Design the piece between a column and the rotary actuator that hangs below it. The column is a 40 × 80 mm aluminium profile with two M8 threads, 24 mm deep, at y = ±20 from its axis. The actuator's top is 90 mm square, with through holes for M6 bolts at x, y = ±37 and 6 mm pins standing up at y = ±38. One side face carries a plug plate on two M5 screws at y = ±24; the opposite one carries a sensor box on two M3 screws at y = ±13. About 11 kg hangs below, centred 250 mm under the column. When the tool is tilted by 45 degrees and accelerated, that bends the joint with 33 N·m. The yearly need is 12.

Two screw patterns have to pass each other here, the column's from below and the actuator's from above. A block 90 × 90 × 40 mm, milled from 6061, gives both their room.

On top, a seat 4 mm deep and 0.05 mm larger than the profile holds the column square and takes torque that the two screws alone would leave to friction. From below, a pocket 80 × 60 × 22 mm makes room for the M8 heads and removes about 0.28 kg from the moving head. A floor of 14 mm remains between the two, so an M8 × 35 screw reaches 21 mm into the column.

In the weaker direction the 33 N·m acts over 20 mm, from screws to column edge, which is 820 N a screw.

The M6 bolts enter from the top through counterbores in the corners, outside both seat and pocket. Slip holes underneath take the actuator's pins, and the side faces are tapped above the pocket.

CAD program (CadQuery, mm):

```python
"""Foot."""

import cadquery as cq

PITCH = {3: 0.5, 4: 0.7, 5: 0.8, 6: 1, 8: 1.25, 10: 1.5}
CLEAR = {3: 3.4, 4: 4.5, 5: 5.5, 6: 6.6, 8: 9, 10: 11, 14: 14.5, 25: 25.5, 32: 32.5}
COUNTERBORE = {5: (9.5, 5.5), 6: (11, 6.5), 8: (14, 8.5)}  # across, deep
SLIP = 0.02
DOWEL = 6
DOWEL_SLIP_HOLE = 12
CELL = 40
PROFILE_R = 4
COLUMN_SEAT, COLUMN_PLAY = 4, 0.05  # the column stands in a seat of the foot, milled to suit the profile
HEAD_W, FOOT_H, FOOT_CORNER, HEAD_BOLT = 90, 40, 3, 37
HEAD_BOLTS = [(a * HEAD_BOLT, b * HEAD_BOLT) for a in (-1, 1) for b in (-1, 1)]
PLUG_SCREW = 24
PLUG_SCREW_Z = -9
FOOT_POCKET_X, FOOT_POCKET_Y, FOOT_POCKET_H, FOOT_POCKET_R = 80, 60, 22, 9
FOOT_DOWELS = [(0, -38), (0, 38)]
FOOT_THREAD = 11
PLUG_PLATE_TOP = -2
SPLITTER_HOLE = 13
SPLITTER_HOLE_UP = 4
FOOT_SPLITTER_Z = -14
SWITCH_THREAD = 7


def tapped(body, plane, points, d, depth):
    """A blind thread, drilled three pitches deeper."""
    return (
        body.copyWorkplane(cq.Workplane(plane))
        .pushPoints(points)
        .hole(d, depth)
        .pushPoints(points)
        .hole(d - PITCH[d], depth + 3 * PITCH[d])
    )


def profile_cores(cells):
    return [(0, (k - (cells - 1) / 2) * CELL) for k in range(cells)]


foot_pocket = (
    cq.Workplane("XY", origin=(0, 0, -FOOT_H))
    .rect(FOOT_POCKET_X, FOOT_POCKET_Y)
    .extrude(FOOT_POCKET_H)
    .edges("|Z")
    .fillet(FOOT_POCKET_R)
)
column_seat = (
    cq.Workplane("XY")
    .rect(CELL + COLUMN_PLAY, 2 * CELL + COLUMN_PLAY)
    .extrude(-COLUMN_SEAT)
    .edges("|Z")
    .fillet(PROFILE_R - 0.5)
)

foot = (
    cq.Workplane("XY")
    .rect(HEAD_W, HEAD_W)
    .extrude(-FOOT_H)
    .edges("|Z")
    .chamfer(FOOT_CORNER)
    .pushPoints(HEAD_BOLTS)
    .cboreHole(CLEAR[6], *COUNTERBORE[6])
    .cut(foot_pocket)
    .cut(column_seat)
    .pushPoints(profile_cores(2))
    .hole(CLEAR[8])
)
foot = foot.cut(
    cq.Workplane("XY", origin=(0, 0, -FOOT_H))
    .pushPoints(FOOT_DOWELS)
    .circle((DOWEL + SLIP) / 2)
    .extrude(DOWEL_SLIP_HOLE)
)
foot = tapped(
    foot,
    cq.Plane((-HEAD_W / 2, 0, PLUG_PLATE_TOP + PLUG_SCREW_Z), xDir=(0, 0, 1), normal=(-1, 0, 0)),
    [(0, -PLUG_SCREW), (0, PLUG_SCREW)],
    5,
    FOOT_THREAD,
)
foot = tapped(
    foot,
    cq.Plane((HEAD_W / 2, 0, FOOT_SPLITTER_Z + SPLITTER_HOLE_UP), xDir=(0, 1, 0), normal=(1, 0, 0)),
    [(-SPLITTER_HOLE, 0), (SPLITTER_HOLE, 0)],
    3,
    SWITCH_THREAD,
)

result = foot
```
